- Joins the front and back covers of a robot's torso at the left side seam, so that a knock can't push one edge behind the other.
- Datum: the seam plane; heights as on the robot's drawing.
- Both covers are 2.5 mm ABS and run on in one smooth curve. Their outside is 149 mm from the middle at height 940 and 155 at height 1,000.
- It stays on the front cover when the back one is taken off.
- One M3 countersunk screw holds the back cover here: 55 mm behind the seam, height 985, its axis turned 22° to the rear and 7° down.
- Cables run 92 mm from the torso's middle.
- The screw is undone at every service. 100 needed yearly.

The tongue has to lie against a doubly curved wall on both sides of a seam, and every one is the same. Powder-printed PA12 takes the covers' own surface as its outside, with no tool and no fitting.

It is a strip 3.4 mm thick, 50 mm high and 130 mm long, 65 mm to each side of the seam. The front half gives a broad area for the bond to the front cover. The rear half lies behind the back cover's edge and supports it. The strip stands 0.1 mm off both covers: room for glue in front, and for sliding on behind.

Repeated service would wear a thread cut in nylon, so the screw gets a heat-set brass insert. A 10 mm boss lies along the screw's tilted axis and reaches 8.7 mm inward, with a 4.1 mm hole for an M3 insert 5.7 long. The hole runs on past the insert, so the screw's tip never bottoms.

CAD program (build123d, mm):

```python
"""Left seam tongue."""

import math
from bisect import bisect
from functools import cache
from itertools import accumulate
from build123d import *

def section(x, y0, y1, z0, z1, n, mid, slope, side):
    """The outline across X at x: y0 to y1 wide at height mid, z0 to z1 high. n: 2 an ellipse, 3 full, 6 nearly square; (above, below) if they differ. Both halves lean in from mid by slope, the draft."""
    y, half, edges = (y0 + y1) / 2, (y1 - y0) / 2, []
    for high, power in zip((z1 - mid, z0 - mid), n if isinstance(n, tuple) else (n, n)):
        if abs(high) < 1e-6:
            edges.append(Edge.make_line((x, y1, mid), (x, y0, mid)))
            continue
        lean = min(slope * abs(high), 0.6 * half)
        turns = [k * math.pi / 400 for k in range(401)]
        rise = [abs(math.sin(t)) ** (2 / power) if 0 < k < 400 else 0 for k, t in enumerate(turns)]
        fine = [Vector(x, y + (half - lean * r) * math.copysign(abs(math.cos(t)) ** (2 / power), math.cos(t)), mid + high * r) for t, r in zip(turns, rise)]
        run = [0, *accumulate((b - a).length for a, b in zip(fine, fine[1:]))]
        spots = [(bisect(run, s := run[-1] * k / 12) - 1, s) for k in range(1, 12)]
        points = [fine[0], *(fine[i] + (fine[i + 1] - fine[i]) * ((s - run[i]) / (run[i + 1] - run[i])) for i, s in spots), fine[-1]]
        ways = [Vector(0, -lean, way * high).normalized() * (run[-1] / 12) for way in (1, -1)]
        edges.append(Edge.make_spline(points, ways, parameters=list(range(13)), scale=False))
    return Wire([edges[side < 0], Edge.make_line((x, y0, mid), (x, y1, mid))] if side else edges)


def even(rows):
    """Rows at even steps, on curves that pass through the given ones and never overshoot them: a loft through uneven sections bulges."""
    flat = [(*r[:5], *(r[5] if isinstance(r[5], tuple) else (r[5], r[5])), r[6]) for r in rows]
    steps = [math.hypot(b[0] - a[0], max(abs(v - u) for u, v in zip(a[1:5], b[1:5]))) for a, b in zip(flat, flat[1:])]
    rates = [[(v - u) / h for u, v in zip(a, b)] for a, b, h in zip(flat, flat[1:], steps)]
    slopes = [rates[0], *([2 * p * q / (p + q) if p * q > 0 else 0 for p, q in zip(a, b)] for a, b in zip(rates, rates[1:])), rates[-1]]
    out, count = [], min(max(round(sum(steps) / 15), 20), 40)
    for i in range(count):
        s, k = i * sum(steps) / (count - 1), 0
        while k < len(steps) - 1 and s > steps[k]:
            s, k = s - steps[k], k + 1
        t, h = s / steps[k], steps[k]
        r = [(1 + 2 * t) * (1 - t) ** 2 * a + t * (1 - t) ** 2 * h * p + t * t * (3 - 2 * t) * b + t * t * (t - 1) * h * q for a, b, p, q in zip(flat[k], flat[k + 1], slopes[k], slopes[k + 1])]
        out.append((*r[:5], (r[5], r[6]), r[7]))
    return out


ACROSS_Y = Plane((0, 0, 0), (0, 0, 1), (1, 0, 0))  # rows (z, -y1, -y0, x0, x1)
CUT, KEEP = Mode.SUBTRACT, Mode.INTERSECT
UP = (Align.CENTER, Align.CENTER, Align.MIN)
FAR = 400  # beyond any piece
FACING = {"+x": Rot(0, 90, 0), "-x": Rot(0, -90, 0), "+y": Rot(-90, 0, 0), "-y": Rot(90, 0, 0), "+z": Rot(0, 0, 0), "-z": Rot(180, 0, 0)}
SKIN = 2.5


def shifted(seats, dz):
    return [at * Pos(0, 0, dz) for at in seats]


def disc(d, z0, z1, mode=Mode.ADD, at=(Location(),)):
    with Locations(*shifted(at, z0)):
        Cylinder(d / 2, z1 - z0, align=UP, mode=mode)


def block(x0, x1, y0, y1, z0, z1, mode=Mode.ADD, at=(Location(),)):
    with Locations(*[a * Pos((x0 + x1) / 2, (y0 + y1) / 2, (z0 + z1) / 2) for a in at]):
        Box(abs(x1 - x0), abs(y1 - y0), abs(z1 - z0), mode=mode)


def holes(seats, d, depth):
    disc(d, -depth, 0, CUT, seats)


INSERT_D = 4.1
INSERT_T = 5.7
FRAME_IN, FRAME_T = 42, 5  # the frame's front and back plates
FRAME_OUT = FRAME_IN + FRAME_T
CHEST_DEPTH = 70
BACK_POST = 60
CHEST, BACK = -(FRAME_OUT + CHEST_DEPTH + SKIN), FRAME_OUT + BACK_POST + SKIN
TORSO_ROWS = [  # z, half width, front, back, fullness (back, front)
    (760, 147, CHEST, BACK, (2.9, 2.9)), (870, 147, CHEST, BACK, (2.9, 2.9)), (940, 149, CHEST, BACK, (3, 3.1)), (1000, 155, CHEST, BACK, (3.1, 3.6)),
    (1045, 163, CHEST, BACK, (3.2, 4)), (1085, 166, CHEST, BACK, (3.2, 4.2)), (1120, 167, -113, 105, (3.2, 4.2)), (1160, 166, -95, 93, (3.2, 4)), (1195, 162, -76, 76, (3, 3.3)),
    (1216, 138, -65, 63, (2.8, 2.8)), (1238, 93, -54, 50, (2.4, 2.4)), (1258, 55, -45, 39, (2.1, 2.1)), (1280, 38, -41, 31, (2, 2)), (1330, 34, -40, 28, (2, 2))]
SEAM_SCREW = (55, 143.6, 985, 22, 7)  # joins the shells at each side: its place, and how far it is turned to the rear and down


@cache
def torso_shape(wall, side):
    """The front (-1) or back half, set in by wall. Shells and panels lie on each other, so all are lofted through the same heights."""
    rows, wires = even([(z, -w, w, front, back, n, 0) for z, w, front, back, n in TORSO_ROWS]), []
    for row, below, above in zip(rows, rows[:1] + rows, rows[1:] + rows[-1:]):
        lean = [math.hypot(1, (above[i] - below[i]) / (above[0] - below[0])) for i in range(1, 5)]
        sizes = [size + inward * wall * k for size, inward, k in zip(row[1:5], (1, -1, 1, -1), lean)]
        wires.append(ACROSS_Y * section(row[0], *sizes, row[5], -side * (1 + 0.1 * wall), math.tan(math.radians(3)) * lean[0], side))
    return Solid.make_loft(wires)


def side_seat(s):
    x, y, z, turn, dip = SEAM_SCREW
    return Pos(x, s * y, z) * Rot(0, 0, -s * turn) * Rot(-s * dip, 0, 0) * FACING["+y" if s > 0 else "-y"]


@cache
def make_left_seam_tongue():
    """It is bonded into the chest shell, backs the seam and takes the back shell's side screw."""
    (x, _, z, *_), boss = SEAM_SCREW, [side_seat(-1) * Pos(0, 0, -SKIN)]
    with BuildPart() as tongue:
        for s in (-1, 1):
            with BuildPart():
                block(0, s * (x + 10), -FAR, -100, z - 40, z + 10)
                add(torso_shape(2 * SKIN + 1, s), mode=CUT)
                if s > 0:
                    disc(10, -INSERT_T - 3, 1, at=boss)
                add(torso_shape(SKIN + 0.1, s), mode=KEEP)
        holes(shifted(boss, 1), INSERT_D, INSERT_T + 5)
    return tongue.part


result = make_left_seam_tongue()
```
